- Job: hold the rear bearings of two parallel shafts inside a gear housing, between the first and second gear stage.
- Datum: the plane of the housing's three bosses on which it rests; distances rearward.
- Output shaft on the main axis: bearing 32 x 10, from 0. Countershaft 30 mm to one side: bearing 24 x 7, from 0. Both bearings slide in from the front and need 0.3 mm of end play.
- Bosses on a 68 mm circle, at 75°, -75° and 180° from the countershaft: M5 x 25 screws on spring washers 1.6 mm thick, tapped 16 deep; 8 mm hollow dowels at the first two, standing 4 mm proud, in holes that take the first 5 mm of the thread.
- Behind: a wheel 50.1 across on the countershaft, its 17 mm hub from 7, its teeth from 11. A 12.9 mm pinion on the main axis starts at 11.
- In front, gears turn right up to the datum.
- Radial loads 1.6 kN and 0.42 kN; rearward thrust up to 180 N.
- Grease all round; 12,000 a year.

Two bearing seats must keep their 30 mm spacing and line up with seats in the housing. I bore them and the two dowel holes in one set-up, in an A380 die casting. At 1.6 kN the larger seat sees 1,600 / (32 x 10) = 5 MPa.

The plate is a 5 mm thick kite that joins the three screws and reaches round the countershaft. Hubs rise from it to 13 mm. The wheel behind needs room, so a round pocket cuts the hubs back to 9.5 mm, 1.5 mm short of its teeth.

The seats are 10.3 and 7.3 mm deep, which gives the end play. A lip 2 mm wide stops each bearing. The pocket removes part of the larger lip, but about two thirds of it remains. Behind the bearings, holes of 28 and 20 mm let the pinion and the wheel's hub through. The screw bosses are 9 mm high, so an M5 x 25 gets 14 mm of thread at the third boss and 9 mm at the two with dowels.

The model, in build123d:

```python
"""Bearing bridge."""

from collections import namedtuple
from functools import cache
from math import acos, cos, degrees, radians, sin, tan
from build123d import *

DRAFT = 1.5
DIE_STOCK = 0.5
LEAD_IN = (0.4, 1.1)
MILLED_LEAD_IN = (0.4, 0.7)
Bearing = namedtuple("Bearing", "d od w ring")  # ISO 15
B6201 = Bearing(12, 32, 10, 18.4)
B609 = Bearing(9, 24, 7, 13.8)
M5_CLEAR = 5.5
Gear = namedtuple("Gear", "module teeth shift helix width")
CENTRES = 30
ADDENDUM = 0.95
HELIX_1 = degrees(acos(0.8 * (12 + 55) / 2 / CENTRES))
WHEEL_1 = Gear(0.8, 55, -0.4, -HELIX_1, 8)
WALL = 4
DOWEL_D = 8
DOWEL_L = 8
BRIDGE_T = 5
BRIDGE_H = 13
BRIDGE_STEP = 9.5
BRIDGE_EDGE = 7
BRIDGE_REACH = 44
END_FLOAT = 0.3
BRIDGE_PCD = 68
BRIDGE_ANGLES = (75, -75, 180)
BRIDGE_BOSS_D = 12
BRIDGE_BOSS_H = 9
HUB_WALL = 3.5


def on_circle(d, angle):
    return d / 2 * cos(radians(angle)), d / 2 * sin(radians(angle))


BRIDGE_SCREWS = [on_circle(BRIDGE_PCD, a) for a in BRIDGE_ANGLES]
BRIDGE_DOWELS = BRIDGE_SCREWS[:2]


def turned(*outline):
    """A solid of revolution about z from corners (r, z), or (r, z, radius) where they are rounded."""
    with BuildPart() as solid:
        with BuildSketch(Plane.XZ):
            add(rounded(outline))
        revolve(axis=Axis.Z)
    return solid.part


def rounded(outline):
    with BuildSketch() as face:
        with BuildLine():
            Polyline(*[p[:2] for p in outline], close=True)
        make_face()
        for x, y, radius in (p for p in outline if len(p) == 3):
            fillet(face.vertices().sort_by_distance((x, y))[0], radius)
    return face.sketch


def ring(od, bore, length, z=0):
    return turned((bore / 2, z), (od / 2, z), (od / 2, z + length), (bore / 2, z + length))


def peg(d, root, tip, draft=DRAFT):
    """A drafted boss or core pin, d across at its tip."""
    return turned((0, root), (d / 2 + abs(tip - root) * tan(radians(draft)), root), (d / 2, tip), (0, tip))


def bored(d, mouth, floor, lead_in=LEAD_IN):
    """The outline of a seat, from the lead-in at its mouth to its floor."""
    c, run = lead_in
    return [(d / 2 + c, mouth), (d / 2, mouth + (run if floor > mouth else -run)), (d / 2, floor)]


def shaft(outline):
    return turned((0, outline[0][1]), *outline, (0, outline[-1][1]))


def tip_d(gear):
    return gear.module * (gear.teeth / cos(radians(gear.helix)) + 2 * (ADDENDUM + gear.shift))


BRIDGE_SEATS = ((B6201, 0), (B609, CENTRES))


@cache
def bridge_casting():
    s = DIE_STOCK
    with BuildPart() as bridge:
        with BuildSketch(Plane.XY.offset(-s)):
            Polygon((BRIDGE_REACH, 0), *BRIDGE_SCREWS[::2], BRIDGE_SCREWS[1], align=None)
            offset(amount=BRIDGE_EDGE)
        extrude(amount=BRIDGE_T + s, taper=2 * DRAFT)
        with Locations(BRIDGE_SCREWS):
            add(peg(BRIDGE_BOSS_D, BRIDGE_T, BRIDGE_BOSS_H, 3))
            add(peg(M5_CLEAR, BRIDGE_BOSS_H, -s), mode=Mode.SUBTRACT)
        for bearing, x in BRIDGE_SEATS:
            with Locations((x, 0)):
                add(peg(bearing.od + 2 * HUB_WALL, BRIDGE_T, BRIDGE_H, 2))
        for bearing, x in BRIDGE_SEATS:
            with Locations((x, 0)):
                add([peg(bearing.od - 3 * s, -s, bearing.w - s, 2.5), peg(bearing.od - WALL, BRIDGE_H, bearing.w - s, 3)], mode=Mode.SUBTRACT)
        with Locations((CENTRES, 0)):  # room for the first wheel
            add(peg(tip_d(WHEEL_1) + 3, BRIDGE_H, BRIDGE_STEP, 5), mode=Mode.SUBTRACT)
    return bridge.part


with BuildPart() as bridge:
    add(bridge_casting())
    split(bisect_by=Plane.XY)
    for bearing, x in BRIDGE_SEATS:
        with Locations((x, 0)):
            add(shaft(bored(bearing.od, 0, bearing.w + END_FLOAT, MILLED_LEAD_IN)), mode=Mode.SUBTRACT)  # H7
    with Locations(BRIDGE_DOWELS):
        add(ring(DOWEL_D, 0, DOWEL_L / 2 + END_FLOAT), mode=Mode.SUBTRACT)

result = bridge.part
```
